Insulator between the metal body and the circuit board of a network jack; it keeps eight spring contacts in place. 500,000 a year.
- Datum in mm: x back from the port's face, y and z from the axis.
- Body: seat at x 10.9 in a room ±7.1 (y) x ±6.5 (z). Ahead of it a bay reaches x 0.8, y -7.1, |z| 4.5. The plug needs everything above y -3.4 as far as x 8.5, then |z| under 4.5.
- Board: front face at x 12.4.
- Contacts: pitch 1.02 along z, 0.45 wide, 0.4 thick. Tails leave rearward at y -5.85 and -4.1 in turn; bows, 0.6 wide, lie at y -5.85 up to x 1.6; tips swing below y -0.55 near x 11.5.
- Eight terminal tails, 1.05 (y) x 0.38, reach x 11.8 at y ±1.7, ±4.7, z ±4.8. Each is pressed in with about 85 N, and later carries 20 N.
- Two 0.1 thick shield springs lie on the walls at z ±6.5, in grooves of the body that run forward from the seat and are open to |y| 1.35. They need holding down ahead of the seat.
- Contacts are soldered with this part in place. V-0.

Soldering heat and 8 x 85 N of pressing load decide the material: V-0 PBT with 30% glass. It is injection moulded with a straight pull along x.

A 1.5 mm plate fills the gap between seat and board, so the load passes in compression and the board can't bend. Pockets of 1.3 x 0.8 mm clear the terminal tails.

A tongue runs forward under the contacts. Its grooves are 0.52 mm wide at the plate and open to about 0.73 at the front through draft, which lets the 0.6 mm bows lie in them with ribs between. Near the plate's middle, a comb 0.8 mm thick guides the tips in 0.52 mm slots, and the bar that closes the slots limits their upward travel.

Two cheeks reach 1.8 mm ahead of the plate and press the shield springs' feet on the walls. Their ends are chamfered so they ride over the thin steel. One edge of the plate stands back to leave room for the gate.

The model, in CadQuery:

```python
"""Contact carrier."""

from math import cos, radians, sin, tan
import cadquery as cq

DRAFT = 0.6
SEAT_X = 10.9
PITCH = 1.02
BAY_X = 0.8
ROOM_Z = 6.5
BOARD_X = 12.4
CONTACT_T, CONTACT_R = 0.4, 0.8
OUTER_ROW, INNER_ROW = -5.85, -4.1
SLOPE, BEAM_L = 22, 8.1
CARRIER_Y, CARRIER_Z, RIB_TOP, GATE_Y = 7.05, 4.4, -5.55, 6.5
CHEEK_X, CHEEK_Y, CHEEK_T = 9.1, 1.1, 1.1
COMB_Y, COMB_T, SLOT_W, TAIL_HOLE = -2.6, 0.8, 0.52, (0.65, 0.4)
SHIELD_T = 0.1
IDC_Z, IDC_YS = 4.8, (-4.7, -1.7, 1.7, 4.7)
PLAY = 0.1
LEAD_IN = 0.4
CONTACT_ZS = [(3.5 - k) * PITCH for k in range(8)]  # pin 1 first
CONTACT_PADS = [((OUTER_ROW, INNER_ROW)[k % 2], z) for k, z in enumerate(CONTACT_ZS)]
IDC_PADS = [(y, side * IDC_Z) for y in IDC_YS for side in (1, -1)]


def lean(length, angle=DRAFT):
    return length * tan(radians(angle))


def across(x):
    """A workplane across the x axis, with y and z as its local axes."""
    return cq.Workplane("YZ", origin=(x, 0, 0))


floor, front = OUTER_ROW - CONTACT_T / 2, BAY_X + PLAY
g = lean(SEAT_X - front)
plate_t = BOARD_X - SEAT_X

# Top of a contact's tip: the bow turns back over the tail, then the beam rises at the slope
bend_r, slope = CONTACT_R + CONTACT_T / 2, radians(SLOPE)
tip = OUTER_ROW + 2 * bend_r + bend_r * (1 - cos(slope)) + BEAM_L * sin(slope) + CONTACT_T / 2 * cos(slope)

# Plate between body and board, which takes the termination load, with holes for the terminals' tails; one edge stands back for the gate
carrier = (
    across(BOARD_X)
    .moveTo((GATE_Y - CARRIER_Y) / 2, 0)
    .rect(GATE_Y + CARRIER_Y, 2 * ROOM_Z - PLAY)
    .extrude(-plate_t, taper=DRAFT)
    .edges("not #X")
    .fillet(0.6)
)
half_y, half_z = TAIL_HOLE
tail_holes = (
    across(SEAT_X)
    .pushPoints(IDC_PADS)
    .rect(2 * half_y, 2 * half_z)
    .extrude(plate_t)
    .edges("|X")
    .fillet(0.2)
)
carrier = carrier.cut(tail_holes)

# Tongue under the contacts, with grooves that keep their bows apart; slots for their tails, and the comb against whose bar their tips are preloaded
tongue = (
    across(SEAT_X)
    .moveTo((RIB_TOP - CARRIER_Y) / 2, 0)
    .rect(RIB_TOP + CARRIER_Y, 2 * CARRIER_Z)
    .extrude(front - SEAT_X, taper=DRAFT)
)
grooves = (
    across(front)
    .pushPoints([((floor - g + INNER_ROW) / 2, z) for z in CONTACT_ZS])
    .rect(INNER_ROW - floor + g, SLOT_W + 2 * g)
    .extrude(SEAT_X - front, taper=DRAFT)
)
tail_slots = (
    across(SEAT_X)
    .pushPoints([(y + PLAY / 2, z) for y, z in CONTACT_PADS])
    .rect(CONTACT_T + PLAY, SLOT_W)
    .extrude(plate_t)
)
comb_mid = (COMB_Y + tip) / 2
comb_slots = (
    across(SEAT_X)
    .pushPoints([(comb_mid, z) for z in CONTACT_ZS])
    .rect(tip - COMB_Y, SLOT_W)
    .extrude(plate_t)
)
comb_recess = (
    across(SEAT_X + COMB_T)
    .moveTo(comb_mid, 0)
    .rect(tip - COMB_Y, CONTACT_ZS[0] - CONTACT_ZS[-1] + SLOT_W)
    .extrude(plate_t - COMB_T)
)
carrier = carrier.union(tongue).cut(grooves).cut(tail_slots).cut(comb_slots).cut(comb_recess)

# Two chamfered cheeks, outside the plug's nose, clamp the shield springs' feet
foot = ROOM_Z - SHIELD_T
cheek = (
    across(SEAT_X)
    .moveTo(0, foot - CHEEK_T / 2)
    .rect(2 * CHEEK_Y, CHEEK_T)
    .extrude(CHEEK_X - SEAT_X, taper=DRAFT)
    .faces("<X")
    .edges()
    .chamfer(LEAD_IN)
)
carrier = carrier.union(cheek).union(cheek.mirror("XY"))

result = carrier
```
